Close a small drone's nose housing from below, and let the same two screws hold housing and lid to the craft. Datum: craft centre, z up, nose −y, mm.

The housing's open rim lies at z −29.5. Outside it is 23 wide, from y −88.5 to −41.2, with 3 mm corners and 1.1 walls. Its roof is 1.1 thick with the inner face at z −4.6, and the craft's spar lies directly on top. Ahead of y −73.5 the roof steps down, and its inner face lies at z −18 to −19. The screws, 2x7 thread-forming with 3.8 heads, stand at y −48 and −68 on the centre line, and must reach at least 4 into the spar above z −3.5. They are driven from below with a long screwdriver.

The only loads are screw clamp and knocks. The rest of the housing's inside should stay free for a camera later. Quantity: 50,000 a year.

The screws are 7 mm long and the spar is 26 mm above the rim, so the heads must sit deep inside. Two wells rise from the lid to the housing's roof, and each ends in a 1.1 mm floor for the head. Tightening the screw presses well and roof against the spar together. The head sits at z −5.7, so its tip reaches z 1.3, 4.8 mm into the spar.

The piece is black ABS, injection moulded, with the wells drafted by 1°. They are about 8 mm across at the bottom with 1 mm walls, and their bore still measures 5.1 mm at the head, enough for 3.8 mm.

The plate is 1.5 mm thick with a 0.8 mm chamfer below. Two ribs, 1.5 mm high, stand 0.15 mm inside the housing's side walls and locate it.

The part in FreeCAD (millimetres):

```python
"""Pod lid."""

import math
import FreeCAD as App
import Part
from FreeCAD import Vector

DRAFT = 1
SCREW_CLEAR = 2.2
WALL = 1.1
RIM_Z = -3.5
NOSE_W, NOSE_Y = 23, -41
POD_SCREWS = [(0, -48), (0, -68)]
POD_FRONT_Y = -88.5
POD_LOW = -29.5
POD_LID_T = 1.5


def prism(width, front, rear, start, end, draft=DRAFT, corner=0, x=0):
    """An outline drawn from height start to end, narrowing on the way."""
    inset = abs(end - start) * math.tan(math.radians(draft))
    outline = slab(width, front, rear, start, corner, x)
    tip = slab(width - 2 * inset, front + inset, rear - inset, end, corner - inset if corner else 0, x)
    return Part.makeLoft([outline, tip], True, True)


def posts(places, radius, start, end, draft=DRAFT):
    """Round bosses or core pins, narrowing from start to end."""
    tip = radius - (end - start) * math.tan(math.radians(draft))
    return [Part.makeCone(radius, tip, end - start, Vector(x, y, start)) for x, y in places]


def slab(width, front, rear, z, corner=0, x=0):
    left, right = x - width / 2, x + width / 2
    if not corner:
        return Part.makePolygon([
            Vector(left, front, z),
            Vector(right, front, z),
            Vector(right, rear, z),
            Vector(left, rear, z),
            Vector(left, front, z),
        ])
    centres = [
        Vector(right - corner, rear - corner, z),
        Vector(left + corner, rear - corner, z),
        Vector(left + corner, front + corner, z),
        Vector(right - corner, front + corner, z),
    ]
    arcs = [Part.makeCircle(corner, c, Vector(0, 0, 1), 90 * i, 90 * (i + 1)) for i, c in enumerate(centres)]
    edges = []
    for arc, following in zip(arcs, arcs[1:] + arcs[:1]):
        edges.append(arc)
        edges.append(Part.makeLine(arc.valueAt(arc.LastParameter), following.valueAt(following.FirstParameter)))
    return Part.Wire(edges)


low, roof = POD_LOW - POD_LID_T, RIM_Z - WALL
lid = prism(NOSE_W, POD_FRONT_Y, NOSE_Y - 0.2, POD_LOW, low, 3, corner=3)
lid = lid.makeChamfer(0.8, [e for e in lid.Edges if e.CenterOfMass.z < low + 0.01])
ribs = []
for side in (-1, 1):  # locating ribs
    ribs.append(prism(1, POD_FRONT_Y + 5, NOSE_Y - 5, POD_LOW, POD_LOW + 1.5, 5, x=side * (NOSE_W / 2 - WALL - 0.65)))
wells = posts(POD_SCREWS, 4, POD_LOW, roof)  # screw wells
lid = lid.multiFuse(ribs + wells).removeSplitter()
for core in posts(POD_SCREWS, 3, low, roof - WALL):
    lid = lid.cut(core)
for pin in posts(POD_SCREWS, SCREW_CLEAR / 2 + 0.02, roof - WALL, roof):
    lid = lid.cut(pin)

result = lid.removeSplitter()
Part.show(result)
```
